Every bushing on the substation has a 12 mm brass stem through a porcelain body. Nuts are tightened on it, and without a stop the stem would spin. Design the piece on the stem that prevents this, bears against the porcelain's foot and, on most, passes the current to the conductor below.

Taking the foot's face as datum:
- A slot 21 mm wide and 6 mm deep crosses the foot. A 1 mm pressboard cushion lies at its bottom.
- The bore is 28 or 30 mm. On three bushings transformer oil must be able to rise through it, past your part.
- The smallest foot is 56 mm in diameter.
- Except on the three oil-filled bushings, the conductor's eye, 30 mm wide with a 13.5 mm hole, is clamped from below by a nut. Its upper face must be 7 mm below the foot.

Current is 144 A at most. Seven of the ten in each station sit in oil at up to about 100 °C, the others in a cabinet down to −45 °C. That makes 3,000 a year.

A plain bar does all three jobs: 44 × 20 × 12 mm, with a 12.1 mm hole for the stem.

At 20 mm wide it has 0.5 mm of play on each side in the slot, so the slot's walls stop it turning. It also covers only the middle of the bore. In a 30 mm bore a gap up to 5 mm wide stays open on each side for the oil.

The 44 mm length spans that bore and bears on 7 mm of porcelain at each end, yet stays inside the 56 mm foot. Of the 12 mm height, 5 mm sits in the slot under the cushion and 7 mm stands below, where the conductor needs its seat. The eye touches 30 × 20 mm less its hole, about 457 mm², so 144 A gives 0.3 A/mm².

Brass matches the stem and is easily brazed to it; the joint is 12 mm long. Sawing flat bar and drilling one hole suits 3,000 a year without tooling. Tumbling takes off the burrs that would cut the cushion.

CAD program (build123d, mm):

```python
"""Stem key. z = 0 is its lower face, 7 mm below the porcelain's foot; z points up into the slot."""

from build123d import *

RIGHT, BACK, UP = Vector(1, 0, 0), Vector(0, 1, 0), Vector(0, 0, 1)
CUT = Mode.SUBTRACT
BAR_W, BAR_T = 30, 5
STEM_D = 12
STEM_KEY = (44, 20, 12)


def about(width, middle=0):
    return middle - width / 2, middle + width / 2


def on(point, way=UP, x=None):
    """The place whose z points along way."""
    return Plane(Vector(point), x_dir=(BACK if abs(way.X) > 0.9 else RIGHT) if x is None else x, z_dir=way).location


def block(xs, ys, zs, mode=Mode.ADD):
    with Locations(tuple(sum(span) / 2 for span in (xs, ys, zs))):
        Box(*(abs(b - a) for a, b in (xs, ys, zs)), mode=mode)


def holes(d, points, way=UP, reach=15):
    """Round holes that run this far to both sides of each point."""
    with Locations(*[on(point, way) for point in points]):
        Cylinder(d / 2, 2 * reach, mode=CUT)


def flat_bar(xs, drilled=(), w=BAR_W, t=BAR_T):
    """drilled: (diameter, places along the bar)."""
    with BuildPart() as part:
        block(xs, about(w), (0, t))
        for d, places in drilled:
            holes(d, [(x, 0) for x in places])
    return part.part


result = flat_bar(about(STEM_KEY[0]), [(STEM_D + 0.1, [0])], *STEM_KEY[1:])
```
